A small drawing robot stands on three hexagonal pens, 7.5 mm across flats, and this piece braces them low down and carries the battery holder. The pens' axes cross it 33 mm from its centre, 120 degrees apart, each with a corner towards the centre and leaning inwards by up to 7.0 degrees; a child slides it once by hand from their 7.35 mm round caps up the barrels, where it must stay under 0.6 N of weight and 3 N of shaking. The holder lies along the line to one pen, its middle 3 mm from the centre on the side away from that pen, on two 30 x 9 mm sticky pads 23 mm either side of its middle that need at least 250 mm² of support, and the waste inside should yield the top plate (18 mm radius disc, three 60-degree lobes to 26 mm, in line with the pens), 30,000 times a year.

The piece is flat and has to grip plastic pens without fasteners, so I cut it by laser from 2 mm plywood, whose edges crush a little.

Each hole is a 7.5 mm hexagon with a round node on the two flats that lie along the radius. The nodes stand 7.25 mm apart and pinch the pen. A pen leaning 7.0 degrees through 2 mm of wood needs 2 x tan 7.0 = 0.25 mm more length, so the hole is drawn out radially by that much.

The opening repeats the top plate's outline, 0.15 mm larger all round for the cut, so one sheet area gives both pieces. Between its lobes three teeth reach in to 18.15 mm radius. They carry the pads over about 330 mm², most of it under the front pad.

An outside diameter of 80 mm leaves 2.5 mm of wood beyond each hole, close to the 2.4 mm inside it.

CAD program (build123d, mm):

```python
"""Ring."""

from math import atan, cos, degrees, radians, sin, sqrt, tan
from build123d import *

PLY = 2
RING_D, RING_Z = 80, 26         # heights are those of the undersides
PLATE_Z = 163
LOBE_R, DISC_R, LOBE_SPAN = 26, 18, 60
RING_PEN_R, PLATE_PEN_R = 33, 20
LEG_ANGLES = (210, 90, 330)     # yellow, red, blue
SPLAY = degrees(atan((RING_PEN_R - PLATE_PEN_R) / (PLATE_Z - RING_Z)))
RING_LIFT = 30                  # before the first drawing, the ring is pushed from the caps this far up the barrels, and stays there
FLAT_NODE_R, RING_GRIP = 3, 0.25                # nodes in the ring's holes pinch the pens; the grip is more than cut and barrel scatter
KERF = 0.15                     # the top plate is cut from the ring's middle, so the opening is this much larger all round
CAP_L = 30
CAP_END_D = 10
COLLAR_H = 1
BARREL_L = 129
BARREL_AF = 7.5
BARREL_AT = CAP_L + COLLAR_H    # places along the pen, from the cap's end
PLUG_AT = BARREL_AT + BARREL_L
FOOT_Z = CAP_END_D / 2 * sin(radians(SPLAY))
FOOT_R = RING_PEN_R + (RING_Z + PLY / 2 - FOOT_Z) * tan(radians(SPLAY))
BEND_AT = PLUG_AT - 1
BEND_R, BEND_Z = FOOT_R - BEND_AT * sin(radians(SPLAY)), FOOT_Z + BEND_AT * cos(radians(SPLAY))
SPREAD = degrees(atan((RING_PEN_R - BEND_R) / (BEND_Z - RING_Z - PLY / 2 - RING_LIFT))) - SPLAY
SPREAD_ROOM = PLY * tan(radians(SPLAY + SPREAD))        # the ring's holes are this much longer radially, for the spread pens


def lobed_outline():
    """The top plate's outline; the ring's opening has it too."""
    reach = 2 * LOBE_R
    with BuildSketch() as outline:
        with Locations([Rot(0, 0, a) for a in LEG_ANGLES]):
            Polygon((0, 0), (reach, -reach * tan(radians(LOBE_SPAN / 2))), (reach, reach * tan(radians(LOBE_SPAN / 2))), align=None)
        Circle(LOBE_R, mode=Mode.INTERSECT)
        Circle(DISC_R)
    return outline.sketch


def pen_hole():
    """A hexagon, drawn out radially for the splay. The nodes on its two flats pinch the pen."""
    end, point, half = SPREAD_ROOM / 2, BARREL_AF / sqrt(3), BARREL_AF / 2
    with BuildSketch() as hole:
        Polygon((end + point, 0), (end + point / 2, half), (-end - point / 2, half), (-end - point, 0), (-end - point / 2, -half), (end + point / 2, -half), align=None)
        with GridLocations(0, BARREL_AF - RING_GRIP + 2 * FLAT_NODE_R, 1, 2):
            Circle(FLAT_NODE_R, mode=Mode.SUBTRACT)
    return hole.sketch


hole, plate = pen_hole(), lobed_outline()
with BuildSketch() as opening:
    add(plate)
    offset(amount=KERF, kind=Kind.INTERSECTION)
with BuildPart() as ring:
    with BuildSketch():
        Circle(RING_D / 2)
        add(opening.sketch, mode=Mode.SUBTRACT)
        with PolarLocations(RING_PEN_R, len(LEG_ANGLES), LEG_ANGLES[1]):
            add(hole, mode=Mode.SUBTRACT)
    extrude(amount=PLY)

result = ring.part
```
